Each drive shaft of a duct crawler passes through an 11 mm aluminium side wall, in a 42 mm bore, and this piece holds its 12 × 28 × 8 bearing and a 20 × 28 × 4 seal there, and lets the shaft come out as a unit. With the wall's outer face as datum, the bearing lies from 8 mm inside to flush and must locate the shaft both ways against 350 N of thrust and about 1.1 kN of radial load; a pulley face turns 6 mm outside, and on it lugs sweep beyond 29.5 mm radius from 4 mm outside, and screw heads beyond 32.5 mm from 2 mm outside. Behind the bearing a gear turns with the shaft: its 30 mm back ends 11 mm inside the datum, and its 25 mm hub reaches on to 8.5 mm inside. The seal's lips run on a 20 mm sleeve on the shaft. Six M3 threads wait in the wall on a 25 mm radius, dust and wash water must stay out, the seal should be changeable without pressing out the bearing, and 240 are needed a year.

I turn it from 6061-T6, the wall's own metal, so its fit doesn't change with temperature. A spigot of 41.96 mm centres it in the wall, and an O-ring in a groove there, squeezed by a fifth, keeps water out.

One 28 mm bore, open to the outside, takes both bearing and seal, so they are in line by nature. The bearing rests on a 26 mm shoulder within and is held by a circlip. Under 350 N the groove's edge sees only about 6 MPa. The seal sits outside the circlip and can be changed with the bearing in place.

The flange is 58 mm across, inside the sweeping lugs and screw heads, and 3.5 mm thick with six countersunk holes. A 34 mm nose carries the seal out to 0.5 mm from the pulley.

The spigot is turned first, then held in bored jaws while the bore is cut, so that both run true.

The model, in CadQuery:

```python
"""Bearing carrier. z = 0 is its inner end, and the wall's outer face is at z = 10. Bearing, circlip and seal go in from the outer end.
Sizes whose names end in _X count from the robot's middle, outward."""

import cadquery as cq

PULLEY_X = 60  # inner face of the pulleys
SPOKES = 6
BODY_W = 108
SIDE_X = BODY_W / 2
LEAD = 0.5  # lead-in of bores and shaft ends
BEARING_X = 46
MAIN_BEARING = (12, 28, 8)
SLEEVE_X = BEARING_X + MAIN_BEARING[2]
CARRIER_X, CARRIER_D, CARRIER_FLANGE_D, CARRIER_FLANGE_T = 44, 42, 58, 3.5
CARRIER_NOSE_D, CARRIER_L, CARRIER_SHOULDER_D = 34, PULLEY_X - 0.5 - CARRIER_X, 26
CARRIER_FIT = -0.04
CARRIER_SCREW_R = 25
CLIP_GROOVE_D = 29.4
CLIP_GROOVE_W = 1.3
RING_GROOVE_D, RING_GROOVE_W, RING_GROOVE_Z = 38.8, 2.7, 3.5  # O-ring 38 x 2
CLEARANCE = {2: 2.2, 3: 3.4, 4: 4.5, 5: 5.5}
SUNK_M3_D = 6.8  # takes an ISO 10642 head


def turned(corners):
    """A body of revolution about z, from its (diameter, z) corners."""
    points = [(d / 2, z) for d, z in corners]
    return cq.Workplane("XZ").polyline(points).close().revolve(360, (0, 0), (0, 1))


spigot, flange_z = CARRIER_D + CARRIER_FIT, SIDE_X - CARRIER_X
clip, bore = CARRIER_X + CARRIER_L - SLEEVE_X, MAIN_BEARING[1]
flange_top = flange_z + CARRIER_FLANGE_T
clip_z = CARRIER_L - clip
shoulder_z = clip_z - MAIN_BEARING[2]

body = turned([
    (0, 0), (spigot - 2 * LEAD, 0), (spigot, LEAD), (spigot, RING_GROOVE_Z), (RING_GROOVE_D, RING_GROOVE_Z),
    (RING_GROOVE_D, RING_GROOVE_Z + RING_GROOVE_W), (spigot, RING_GROOVE_Z + RING_GROOVE_W), (spigot, flange_z),
    (CARRIER_FLANGE_D, flange_z), (CARRIER_FLANGE_D, flange_top), (CARRIER_NOSE_D, flange_top),
    (CARRIER_NOSE_D, CARRIER_L), (0, CARRIER_L),
])
seat = turned([
    (0, CARRIER_L), (bore + 2 * LEAD, CARRIER_L), (bore, CARRIER_L - LEAD), (bore, clip_z + CLIP_GROOVE_W),
    (CLIP_GROOVE_D, clip_z + CLIP_GROOVE_W), (CLIP_GROOVE_D, clip_z), (bore, clip_z), (bore, shoulder_z),
    (CARRIER_SHOULDER_D, shoulder_z), (CARRIER_SHOULDER_D, 0), (0, 0),
])
carrier = (
    body.cut(seat)
    .copyWorkplane(cq.Workplane("XY", origin=(0, 0, flange_top)))
    .polarArray(CARRIER_SCREW_R, 0, 360, SPOKES)
    .cskHole(CLEARANCE[3], SUNK_M3_D, 90)
)

result = carrier
```
